- Rotating body of a pan-tilt camera head. It turns on a fixed upright spindle and carries a level tilt shaft.
- Datum: the point where both axes cross.
- Pan: two 6005 bearings (47 outside, 12 wide), stacked, top face 51 mm below. Under them a 52 × 7 seal, in a neck that ends 88 mm below.
- Tilt: a 6805 bearing (37 outside, 7 wide) on each side, inner face at 60.5 mm, and a 40 × 5 seal outside it. The camera housings begin at 78 mm.
- A gear frame bolts to a floor 49 mm below, by four M4 on 48 × 60 mm.
- Two belt pulleys on that frame, 28 mm across, reach 1.6 mm below its seat. They lie 51 mm in front of the pan axis, one 36.6 mm to the left and one 46 mm to the right.
- A 6 mm stop pin on each housing runs at 26 mm radius and must stop the tilt 3° beyond 40° down and 90° up.
- A cap closes the top.
- 10 kg moving mass, 19 Nm peak torque, rain.
- Quantity: 60 a year.

Both axes have to stay square to each other, so one piece holds all four bearings. It is an open cup on a round neck, sand cast in A356, with its seats, joint faces and holes machined.

The pan bearings go in from below against a 2 mm lip, and a circlip holds them. The seal has a wider seat of its own under them. The neck's inner ring stands free of its outer skin, and a 38 mm core runs right through it. Without the core the ring would be a solid plug, 62 mm across and 42 mm tall, beside 5 mm walls. It would shrink and leave pores where the bearings sit. With it, the ring is cast with a 12 mm wall, close to the 11.5 mm of the floor that it hangs from, and 2 mm a side are left to machine at the lip.

The cheeks are milled flat at ±74 mm, leaving 4 mm to the housings. Inside, bosses thicken them to about 15 mm, enough for seal and bearing one behind the other. An arc slot in each cheek, 8 mm wide and 3.5 mm deep, takes the stop pin.

A raised pad on the floor is faced for the gear frame. The rim dips 15 mm in the middle, front and back. Tapped M3 holes in it take the cap. The walls lean 1° so that the pattern draws.

CAD program (FreeCAD, mm):

```python
"""Head body. z = 0 is the cup's bottom, 57 mm below the point where the axes cross; x runs along the tilt shaft, y to the front.
Sizes named _Z are heights over the ground."""

import math
import FreeCAD as App
import Part
from FreeCAD import Vector

B6005 = (25, 47, 12)
B6805 = (25, 37, 7)
TIGHT = 0.02  # an N7 seat is this much under its ring
LEAD_IN = 0.5  # chamfer at the mouth of a seat
NECK_D = 116
CAST_WALL, CAST_STOCK, DRAFT = 5, 1.5, 1.5
SPINDLE_COLLAR = 35
NECK_Z, BODY_Z, FLOOR_Z, RIM_Z, DIP_Z, TILT_Z = 566, 597, 605, 696, 681, 654
BODY_X, BODY_Y, BAND_Z, BAND_RISE, BAND_STEP = 74, 70, 607, 9, 1
CHEEK_IN, BOSS_IN, WALL_IN = 63, 58, 63
DIP_X = (26, 54)
CAP_SCREWS = (68, 57)
CAP_MID_SCREW = 62
PAN_SEAT_Z = 603  # top of the pan bearings
MODULE = 1
TEETH = 60
WORM_D = 13
HELIX = math.degrees(math.asin(MODULE / WORM_D))
WHEEL_D = MODULE * TEETH / math.cos(math.radians(HELIX))
WORM_CENTRES = round((WHEEL_D + WORM_D) / 2, 1)
WORM_X = {"Pan": -WORM_CENTRES, "Tilt": 46}
FRAME_Y = 36
FRAME_SCREWS = (48, 60)
GEAR_PLATE = 3
BELT_Y = FRAME_Y + GEAR_PLATE + 12
TILT_RANGE = (-40, 90)
TILT_SEAL = (25, 40, 5)
PAN_SEAL = (SPINDLE_COLLAR, 52, 7)
STOP_PIN_R = 26
STOP_SLOT = (8, 3.5)
OVERRUN = 3
UP = Vector(0, 0, 1)
DOWN = Vector(0, 0, -1)
AHEAD = Vector(1, 0, 0)
BACK = Vector(-1, 0, 0)
SIDES = (1, -1)
CLEAR = {3: 3.4, 4: 4.5, 5: 5.5, 6: 6.6, 8: 9, 10: 10.5}


def polar(radius, degrees):
    return radius * math.cos(math.radians(degrees)), radius * math.sin(math.radians(degrees))


def corners_of(width, depth):
    return [(i * width / 2, j * depth / 2) for i in (1, -1) for j in (1, -1)]


def both_halves(points):
    """A half outline, from bottom to top on the plus side, with its mirror image."""
    return [*points, *[(-p[0], *p[1:]) for p in points[::-1]]]


def outline(corners, grow=0):
    """A polygon whose corners are (u, v), or (u, v, radius) where they are rounded.
    The sides of an anticlockwise one can be moved outwards by grow."""
    bends = []  # start, middle and end of each corner
    for before, corner, after in zip([corners[-1], *corners[:-1]], corners, [*corners[1:], corners[0]]):
        point = Vector(corner[0], corner[1], 0)
        along = (point - Vector(before[0], before[1], 0)).normalize()
        onward = (Vector(after[0], after[1], 0) - point).normalize()
        turn = math.atan2(along.cross(onward).z, along.dot(onward))
        out = (along + onward).cross(UP) * (1 / (1 + math.cos(turn)))
        point = point + out * grow
        if len(corner) > 2:
            side = 1 if turn > 0 else -1
            radius = corner[2] + side * grow
            reach = radius * math.tan(abs(turn) / 2)
            middle = point - out * (side * radius * (1 - math.cos(turn / 2)))
            bends.append((point - along * reach, middle, point + onward * reach))
        else:
            bends.append((point, None, point))
    edges = []
    for (start, middle, end), following in zip(bends, [*bends[1:], bends[0]]):
        if middle is not None:
            edges.append(Part.Arc(start, middle, end).toShape())
        edges.append(Part.LineSegment(end, following[0]).toShape())
    return Part.Wire(edges)


def tapered(corners, z, height, taper):
    """A prism on an anticlockwise outline; it narrows upwards by taper degrees."""
    bottom = outline(corners).translated(Vector(0, 0, z))
    top = outline(corners, -height * math.tan(math.radians(taper))).translated(Vector(0, 0, z + height))
    return Part.makeLoft([bottom, top], True, True)


def drill(diameter, depth, point, into=DOWN):
    """A hole that goes into the piece from a point on a face."""
    return Part.makeCylinder(diameter / 2, depth, point, into)


def lead_in(diameter, point, into=DOWN, size=LEAD_IN):
    """A 45 degree chamfer at the mouth of a hole."""
    return Part.makeCone(diameter / 2 + size, diameter / 2 - 1, size + 1, point, into)


def block(x, y, z):
    """A box between two values on each axis."""
    return Part.makeBox(x[1] - x[0], y[1] - y[0], z[1] - z[0], Vector(x[0], y[0], z[0]))


def rod(diameter, z0, z1):
    return Part.makeCylinder(diameter / 2, z1 - z0, Vector(0, 0, z0))


LEAN = math.tan(math.radians(DRAFT))
PAN_BEARING_Z = PAN_SEAT_Z - 2 * B6005[2]


def over_rim():
    """All that lies over the body's rim, seen from the side: the rim dips in the middle."""
    low, high, third, end = DIP_Z - BODY_Z, RIM_Z - BODY_Z, (DIP_X[1] - DIP_X[0]) / 3, BODY_X + 10

    def at(x, z):
        return Vector(x, -BODY_Y, z)

    right, left = Part.BezierCurve(), Part.BezierCurve()
    right.setPoles([at(DIP_X[0], low), at(DIP_X[0] + third, low), at(DIP_X[1] - third, high), at(DIP_X[1], high)])
    left.setPoles([at(-DIP_X[1], high), at(-DIP_X[1] + third, high), at(-DIP_X[0] - third, low), at(-DIP_X[0], low)])
    top = Part.makePolygon([at(DIP_X[1], high), at(end, high), at(end, high + 10), at(-end, high + 10), at(-end, high), at(-DIP_X[1], high)])
    dip = Part.LineSegment(at(-DIP_X[0], low), at(DIP_X[0], low)).toShape()
    side = Part.Wire([dip, right.toShape(), *top.Edges, left.toShape()])
    return Part.Face(side).extrude(Vector(0, 2 * BODY_Y, 0))


TILT_SEAT_X = BOSS_IN + 2.5  # inner face of the tilt bearings
PAN_CLIP = (49.5, 1.75, 1.85)  # DIN 472 47: groove, ring, slot
PULLEY_RELIEF = (20, BELT_Y, 3.5)  # under each worm's pulley: diameter, y, depth below the frame's seat
STOP_ARC = [angle - 90 for angle in (TILT_RANGE[0] - OVERRUN + 2, sum(TILT_RANGE) / 2, TILT_RANGE[1] + OVERRUN - 2)]

neck, seat, tilt = NECK_Z - BODY_Z, PAN_SEAT_Z - BODY_Z, TILT_Z - BODY_Z
floor, band = FLOOR_Z - BODY_Z, BAND_Z - BODY_Z


def stop_slot(x):
    """A curved slot around the tilt axis, as deep to each side of x."""
    start, middle, end = STOP_ARC
    half = STOP_SLOT[0] / 2
    inner, outer = STOP_PIN_R - half, STOP_PIN_R + half

    def at(radius, degrees):
        y, z = polar(radius, degrees)
        return Vector(x - STOP_SLOT[1], y, tilt + z)

    first_tip = at(STOP_PIN_R, start) + Vector(0, *polar(half, start - 90))
    last_tip = at(STOP_PIN_R, end) + Vector(0, *polar(half, end + 90))
    arcs = [
        Part.Arc(at(outer, start), at(outer, middle), at(outer, end)),
        Part.Arc(at(outer, end), last_tip, at(inner, end)),
        Part.Arc(at(inner, end), at(inner, middle), at(inner, start)),
        Part.Arc(at(inner, start), first_tip, at(outer, start)),
    ]
    return Part.Face(Part.Wire([arc.toShape() for arc in arcs])).extrude(Vector(2 * STOP_SLOT[1], 0, 0))


# An open cup on a round neck, drafted as it is cast
height, cast_neck = RIM_Z - BODY_Z + CAST_STOCK, neck - CAST_STOCK
width = 2 * (BODY_X + CAST_STOCK + height * LEAN)
machined = block((-BODY_X, BODY_X), (-2 * BODY_Y, 2 * BODY_Y), (neck, 2 * height))

cup_y = BODY_Y - BAND_STEP
cup = tapered(both_halves([(width / 2, -cup_y, 6), (width / 2, cup_y, 6)]), 0, height, 1)

# the band, with its arched upper edge
lower = tapered(both_halves([(width / 2, -BODY_Y, 6), (width / 2, BODY_Y, 6)]), 0, band + BAND_RISE + 1, 1)
left_end, right_end = Vector(-width / 2, -2 * BODY_Y, band), Vector(width / 2, -2 * BODY_Y, band)
arch = Part.Arc(left_end, Vector(0, -2 * BODY_Y, band + BAND_RISE), right_end).toShape()
below = Part.makePolygon([right_end, Vector(width / 2, -2 * BODY_Y, 0), Vector(-width / 2, -2 * BODY_Y, 0), left_end])
under_arch = Part.Face(Part.Wire([arch, *below.Edges])).extrude(Vector(0, 4 * BODY_Y, 0))
lower = lower.common(machined).common(under_arch)

profile = outline([(0, 0), (NECK_D / 2 + 1, 0), (NECK_D / 2 - CAST_STOCK * LEAN, cast_neck), (NECK_D / 2 - CAST_WALL, cast_neck),
                   (NECK_D / 2 - CAST_WALL - 1, -2, 3), (32, -2, 2), (31, cast_neck), (0, cast_neck)])
profile.rotate(Vector(0, 0, 0), Vector(1, 0, 0), 90)
neck_ring = Part.Face(profile).revolve(Vector(0, 0, 0), UP, 360)

body = cup.common(machined).fuse(lower).removeSplitter()
body = body.fuse(neck_ring.common(machined)).removeSplitter()

# the room, with bosses for the tilt bearings and the cap's middle screws
room = both_halves([(7, 4 - WALL_IN + 1.5, 2), (10, 1.5 - WALL_IN, 2), (CHEEK_IN - 1.5, 1.5 - WALL_IN, 5), (CHEEK_IN - 1.5, -28, 3), (BOSS_IN, -24, 3),
                    (BOSS_IN, 24, 3), (CHEEK_IN - 1.5, 28, 3), (CHEEK_IN - 1.5, WALL_IN - 1.5, 5), (10, WALL_IN - 1.5, 2), (7, WALL_IN - 4 - 1.5, 2)])
body = body.cut(tapered(room, floor - 2, height, -1))

# pad for the worm frame
pad = Part.makeCone(45, 45 - 2 * math.tan(math.radians(10)), 2, Vector(0, 0, floor - 2))
body = body.fuse(pad).removeSplitter()

under = Vector(0, 0, neck)
cuts = [
    over_rim(),
    rod(B6005[1] - TIGHT, neck, seat),
    rod(B6005[1] - 5, seat, floor),
    rod(PAN_CLIP[0], PAN_BEARING_Z - BODY_Z - PAN_CLIP[2], PAN_BEARING_Z - BODY_Z),
    drill(PAN_SEAL[1], PAN_SEAL[2] + 1, under, UP),  # each seal has a seat of its own, and stops on its floor
    lead_in(PAN_SEAL[1], under, UP),
    lead_in(B6005[1] - TIGHT, under + UP * (PAN_SEAL[2] + 1), UP),
]
for x in WORM_X.values():
    cuts.append(drill(PULLEY_RELIEF[0], PULLEY_RELIEF[2], Vector(x, PULLEY_RELIEF[1], floor)))
for x, y in corners_of(*FRAME_SCREWS):
    cuts.append(drill(CLEAR[4], floor - neck, Vector(x, y, neck), UP))
    cuts.append(drill(9, -1 - neck, Vector(x, y, neck), UP))
for way, into in ((AHEAD, BACK), (BACK, AHEAD)):
    cheek = Vector(0, 0, tilt) + way * BODY_X
    cuts.append(drill(B6805[1] - TIGHT, BODY_X - TILT_SEAT_X, cheek, into))
    cuts.append(drill(B6805[1] - 4, BODY_X - BOSS_IN + 1, cheek, into))
    cuts.append(drill(TILT_SEAL[1], TILT_SEAL[2], cheek, into))
    cuts.append(lead_in(TILT_SEAL[1], cheek, into))
    cuts.append(lead_in(B6805[1] - TIGHT, cheek + into * TILT_SEAL[2], into))
for s in SIDES:
    cuts.append(stop_slot(s * BODY_X))
for x, y in corners_of(2 * CAP_SCREWS[0], 2 * CAP_SCREWS[1]):
    cuts.append(drill(3, 11, Vector(x, y, RIM_Z - BODY_Z)))
for s in SIDES:
    cuts.append(drill(3, 11, Vector(0, s * CAP_MID_SCREW, DIP_Z - BODY_Z)))

for tool in cuts:
    body = body.cut(tool)

result = body.removeSplitter()
Part.show(result)
```
